This arm carries a microplate handler's swivel and is raised by a lead screw, whose axis and the arm's underside are the datum. On top sit the screw's 42 mm nut flange (four holes on a 32 mm circle) and an upright's 10 x 40 mm foot, 7 mm left and 50 mm behind, with two M5 threads 24 mm apart, and a lead clip with an M3 screw, 29 mm left and 63 mm behind; the swivel axis is 33.5 mm left and 169.4 mm behind, with a 46 mm bearing cup below (three holes on a 38 mm circle, a 24 mm bearing standing 2 mm out), a 28 mm shaft flange from 6 mm up, a wheel from 11 mm up, a 4 mm stop pin, 28 mm out and down to 7 mm, that turns 141° (from 19° to 160° anticlockwise of right), and an M5 sensor 30 mm out at 223.5°. A NEMA 11 motor with a 15.2 mm pinion enters from below, 42.8 mm ahead of the swivel; the deck comes within 3 mm, a column's face stands 25 mm right of the screw and its 15 mm wide rail 11 mm right, centred 50 mm behind the screw, and a jam puts 157 N 171 mm behind the swivel; 100 a year.

The arm has to hold screw nut, upright, motor and swivel in exact relation, so all their seats are milled in one 10 mm plate of aluminium 6061-T6, then anodised. The plate stays 1 mm under the wheel, and beside the rail its edge steps back to leave 8.5 mm.

At the swivel, a 24 mm recess centres the upper bearing. It is 2.2 mm deep, so the cup seats on the arm and not on the bearing. A 30 mm counterbore above lets the shaft's flange sink in. The stop pin runs in a curved groove 5 mm wide and 4 mm deep, whose ends limit the turn to 141°.

The motor's 16 mm hole passes the pinion already fitted, and a 4 mm slot from the left edge admits the key for its set screw. The upright's screws are countersunk below, since the deck comes within 3 mm.

A jam bends the section at the upright's rear screw most: 157 x 278 / 570 mm³ = 77 MPa.

The model, in CadQuery:

```python
"""Lift arm. Its underside is at z = 0; x (right) and y (to the rear) are the machine's, with the lead screw's axis at (248, 35)."""

from math import cos, degrees, radians, sin
import cadquery as cq

CLEAR = {2: 2.4, 2.5: 2.9, 3: 3.4, 4: 4.5, 5: 5.5, 6: 6.6}
COUNTERBORE = {2.5: 6, 5: 10}


def polar(r, angle, about=(0, 0)):
    return about[0] + r * cos(radians(angle)), about[1] + r * sin(radians(angle))


def grid(dx, dy, about=(0, 0)):
    return [(about[0] + i * dx / 2, about[1] + j * dy / 2) for i in (-1, 1) for j in (-1, 1)]


PAN_TOP = 126
CHASSIS_T = 12
DECK = PAN_TOP + CHASSIS_T
CENTRE = (-43, -40)
NEMA11 = (28, 23, 22, 2.5, 4)
SWIVEL_R, SWIVEL_ANGLE = 355, 43.5
SWIVEL = polar(SWIVEL_R, SWIVEL_ANGLE, CENTRE)
COLUMN = (283, 55)
COLUMN_SIZE = (20, 100, 627)
COLUMN_FACE = COLUMN[0] - COLUMN_SIZE[0] / 2
COLUMN_TOP = DECK + COLUMN_SIZE[2]
RAIL_Y = 85
RAIL_SEAT = (1, 15.5)
RAIL_X = COLUMN_FACE + RAIL_SEAT[0]
RAIL = dict(w=15, h=15, length=600, pitch=60, screw=4, seat=9.7, block=(61, 34, 28), holes=(26, 26), depth=5)  # profile rail, size 15
LEAD_SCREW = (248, 35)
NUT_PCD = 32
NUT_SCREWS = [polar(NUT_PCD / 2, 45 + 90 * k, LEAD_SCREW) for k in range(4)]
LIFT_RANGE = (-12, 470)
BUMPER_H = 3
ARM_Z, ARM_T, ARM_R, ARM_HOLES = DECK + BUMPER_H - LIFT_RANGE[0], 10, 36, (16, 14)
ARM_TOP = ARM_Z + ARM_T
UPRIGHT = (10, 40, COLUMN_TOP - BUMPER_H - LIFT_RANGE[1] - ARM_TOP)
UPRIGHT_X = RAIL_X - RAIL["block"][2] - UPRIGHT[0] / 2
UPRIGHT_SCREWS = [(UPRIGHT_X, RAIL_Y + y) for y in (-12, 12)]
MODULE = 0.8
WHEEL_TEETH = 90
PINION_TEETH = 17
SWIVEL_MOTOR = (SWIVEL[0], SWIVEL[1] - MODULE * (WHEEL_TEETH + PINION_TEETH) / 2)
SWIVEL_RANGE, STOP_R, STOP_ANGLE, STOP_PIN, STOP_GROOVE = (-138, 3), 28, -66.5, 4, 5
GROOVE_DEPTH = 4
FLAG_R = 30
FACING = SWIVEL_ANGLE + 180
SWIVEL_BEARING, CUP_LIP, CUP_RIB, CUP_PILOT = (12, 24, 6), 21.5, 8, 2  # the upper bearing stands out of the cup, and centres it in the arm
BEARING_STACK, PILOT_ROOM = 2 * SWIVEL_BEARING[2] + CUP_RIB, 0.2  # back to back on the cup's rib; the lock nut is run up until their play is gone
CUP_SCREWS = [polar(19, 90 + 120 * k) for k in range(3)]
SHAFT = [(10, 17), (11.99, BEARING_STACK - 1), (15.5, 4), (28, 5), (9.98, 3.5)]
KEY_WAY = 4
ARM_CLIP = (219, 98)


def from_below(points):
    """Points of the plan, as the underside's workplane has them (its y is turned over)."""
    return [(x, -y) for x, y in points]


(x, y), (sx, sy), boss = SWIVEL, LEAD_SCREW, 22
arm = (
    cq.Workplane("XY")
    .moveTo(x - ARM_R, y)
    .lineTo(x - ARM_R, y - 55)
    .lineTo(sx - boss, sy + 25)
    .lineTo(sx - boss, sy - boss)
    .lineTo(sx + boss, sy - boss)
    .lineTo(sx + boss, sy + 25)
    .lineTo(x + ARM_R, sy + 35)
    .lineTo(x + ARM_R, y)
    .threePointArc((x, y + ARM_R), (x - ARM_R, y))
    .close()
    .extrude(ARM_T)
    .edges("|Z").edges("not >Y").fillet(8)
)

# the stop pin's groove
spare = degrees((STOP_GROOVE - STOP_PIN) / 2 / STOP_R)
start = FACING + STOP_ANGLE + SWIVEL_RANGE[0] + spare
end = FACING + STOP_ANGLE + SWIVEL_RANGE[1] - spare
middle = (start + end) / 2
inner, outer = STOP_R - STOP_GROOVE / 2, STOP_R + STOP_GROOVE / 2
groove = (
    cq.Workplane("XY", origin=(0, 0, ARM_T - GROOVE_DEPTH))
    .moveTo(*polar(inner, start, SWIVEL))
    .threePointArc(polar(inner, middle, SWIVEL), polar(inner, end, SWIVEL))
    .threePointArc(polar(STOP_GROOVE / 2, end + 90, polar(STOP_R, end, SWIVEL)), polar(outer, end, SWIVEL))
    .threePointArc(polar(outer, middle, SWIVEL), polar(outer, start, SWIVEL))
    .threePointArc(polar(STOP_GROOVE / 2, start - 90, polar(STOP_R, start, SWIVEL)), polar(inner, start, SWIVEL))
    .close()
    .extrude(GROOVE_DEPTH)
)
arm = arm.cut(groove)

# a hexagon key reaches the pinion's set screw here
key_way = (
    cq.Workplane("XY")
    .box(ARM_R, KEY_WAY, KEY_WAY, centered=(True, True, False))
    .translate((x - ARM_R / 2, SWIVEL_MOTOR[1], ARM_T - KEY_WAY))
)
arm = arm.cut(key_way)

arm = (
    arm.faces(">Z").workplane(origin=(0, 0, 0))
    .pushPoints([SWIVEL]).cboreHole(CUP_LIP, SHAFT[3][0] + 2, 5)
    .pushPoints([SWIVEL_MOTOR]).hole(ARM_HOLES[0])
    .pushPoints(grid(NEMA11[1], NEMA11[1], SWIVEL_MOTOR)).cboreHole(CLEAR[2.5], COUNTERBORE[2.5], 2.5 + 0.5)
    .pushPoints([LEAD_SCREW]).hole(ARM_HOLES[1])
    .pushPoints(NUT_SCREWS).hole(4)
    .pushPoints([(x + u, y + v) for u, v in CUP_SCREWS] + [ARM_CLIP]).hole(3)
    .pushPoints([polar(FLAG_R, FACING, SWIVEL)]).hole(5)
)

arm = (
    arm.faces("<Z").workplane(origin=(0, 0, 0))
    .pushPoints(from_below([SWIVEL])).hole(SWIVEL_BEARING[1], CUP_PILOT + PILOT_ROOM)
    .pushPoints(from_below([SWIVEL_MOTOR])).hole(NEMA11[2] + 0.1, 2.5)
    .pushPoints(from_below(UPRIGHT_SCREWS)).cskHole(CLEAR[5], 2 * 1.12 * 5, 90)
)

result = arm
```
